A drone's left front arm is a channel open below, with three wires in it. Close it. x is outboard, y aft, z up from the ground.

The arm's lower edge is level at z 27.9, with 1.2 mm walls. Its corners are (21.2, -59.9), (60, -86.4), (85, -91), (86.8, -81.4), (65, -77.4) and (24.4, -48.3); the second and the fifth are rounded to a radius of 8 mm. A 10.6 mm hinge knuckle at (23, -51) and a 17 mm round leg unit at (88, -85) pass through this level. The lowest wire hangs at z 29.7.

Two 1.4 mm screws come from above at (33.5, -60.2) and (66, -81.4); the undersides of their seats are at z 37.6. The folded leg lies flat at z 26.4, and its 3 mm gusset then reaches 10.4 mm inboard of the leg unit's centre, along a line 10.5° off straight across, its outboard end forward.

Handling loads only; 30,000 a year.

Between the arm's edge at 27.9 and the folded leg at 26.4 there is 1.5 mm. A 1.2 mm plate fits and leaves 0.3 for the leg. I mould it in PA6-GF30, a stiff material for so thin a strip, and its outline follows the arm's corners so the seam runs flush.

A lip 1 mm high and 0.85 thick stands just inside the arm's walls. It locates the cover and stays 0.8 mm below the lowest wire. It stops short of the knuckle and the leg unit, where round cut-outs leave 0.1 mm all round.

The screws come from above, so two posts rise 9.7 mm to meet their seats. They are 3.2 mm across at the top, with 1.1 mm pilots. With the screws on top, the underside stays smooth for the leg. A slot 3.6 mm wide lets the gusset in when the leg is folded.

The model, in CadQuery:

```python
"""Left front cover."""

import math
import cadquery as cq

WALL, DRAFT, SEAM = 1.2, 0.7, 0.1
SMALL_BOSS = 3.2
SMALL_PILOT = 1.1
FRONT_HINGE = (23, -51)
FRONT_MOTOR = (88, -85)
POD_D = (17, 16)
FRONT_ARM = [(21.2, -59.9), (60, -86.4, 8), (85, -91), (86.8, -81.4), (65, -77.4, 8), (24.4, -48.3)]
FRONT_ARM_Z = (26.7, 27.9, 33.4, 40.2)  # underside, seam, crease, top
FRONT_TIP_ANGLE = -10.5
FRONT_ARM_SCREWS = [(33.5, -60.2), (66, -81.4)]
GUSSET_W = 3
KNUCKLE_D = 10.6


def outline(points, z=0):
    """A closed wire through corners (x, y) or (x, y, radius)."""
    spots, corners, edges = [cq.Vector(p[0], p[1], z) for p in points], [], []
    for k, (spot, point) in enumerate(zip(spots, points)):
        if len(point) == 2:
            corners.append([spot])
            continue
        back = (spots[k - 1] - spot).normalized()
        on = (spots[(k + 1) % len(spots)] - spot).normalized()
        half = math.acos(back.dot(on)) / 2
        reach = point[2] / math.tan(half)
        middle = spot + (back + on).normalized() * (reach * (1 - math.sin(half)) / math.cos(half))
        corners.append([spot + back * reach, middle, spot + on * reach])
    for corner, following in zip(corners, corners[1:] + corners[:1]):
        if len(corner) == 3:
            edges.append(cq.Edge.makeThreePointArc(*corner))
        edges.append(cq.Edge.makeLine(corner[-1], following[0]))
    return cq.Wire.assembleEdges(edges)


def inset(points, by):
    """The corners of an outline that lies so far inside the given counterclockwise one."""
    spots, moved = [cq.Vector(p[0], p[1], 0) for p in points], []
    for k, (spot, point) in enumerate(zip(spots, points)):
        a = (spot - spots[k - 1]).normalized()
        b = (spots[(k + 1) % len(spots)] - spot).normalized()
        to = spot + cq.Vector(-a.y - b.y, a.x + b.x, 0) * (by / (1 + a.dot(b)))
        radius = [r - by * math.copysign(1, a.cross(b).z) for r in point[2:]]
        moved.append((to.x, to.y, *radius))
    return moved


def stack(*levels):
    """A ruled loft through levels (height, corners)."""
    return cq.Workplane(obj=cq.Solid.makeLoft([outline(points, z) for z, points in levels], True))


def rise(length, angle=DRAFT):
    return abs(length) * math.tan(math.radians(angle))


def pin(x, y, z0, z1, d):
    return cq.Workplane("XY", origin=(x, y, z0)).circle(d / 2).extrude(z1 - z0)


def cover_lip(plan, seam):
    """The low wall by which a cover locates in its arm."""
    outer = inset(plan, WALL + SEAM)
    inner = outline(inset(plan, WALL + SEAM + 0.85), seam - 1)
    return stack((seam - 0.1, outer), (seam + 1, inset(outer, rise(1.1, 1)))).cut(
        cq.Workplane(obj=cq.Solid.extrudeLinear(inner, [], cq.Vector(0, 0, 3)))
    )


def make_left_front_cover():
    under, seam, _, top = FRONT_ARM_Z
    plate = stack((under, inset(FRONT_ARM, 0.6)), (under + 0.5, inset(FRONT_ARM, 0.1)), (seam, FRONT_ARM))
    lip = (
        cover_lip(FRONT_ARM, seam)
        .cut(pin(*FRONT_HINGE, seam, 40, 22))
        .cut(pin(*FRONT_MOTOR, seam, 40, 25))
    )
    height = top - 2.6 - seam
    posts = (
        cq.Workplane("XY", origin=(0, 0, seam))
        .pushPoints(FRONT_ARM_SCREWS)
        .circle(SMALL_BOSS / 2 + rise(height))
        .extrude(height, taper=DRAFT)
    )
    pilots = (
        cq.Workplane("XY", origin=(0, 0, top - 7))
        .pushPoints(FRONT_ARM_SCREWS)
        .circle(SMALL_PILOT / 2)
        .extrude(7)
    )
    gusset = (
        cq.Workplane("XY")
        .box(10.6, GUSSET_W + 0.6, 20, centered=(False, True, False))
        .translate((-10.6, 0, 20))
        .rotate((0, 0, 0), (0, 0, 1), FRONT_TIP_ANGLE)
        .translate((*FRONT_MOTOR, 0))
    )
    return (
        plate.union(lip)
        .union(posts)
        .cut(pin(*FRONT_HINGE, 20, 40, KNUCKLE_D + 0.2))
        .cut(pin(*FRONT_MOTOR, 20, 40, POD_D[0] + 0.2))
        .cut(gusset)
        .cut(pilots)
    )


result = make_left_front_cover()
```
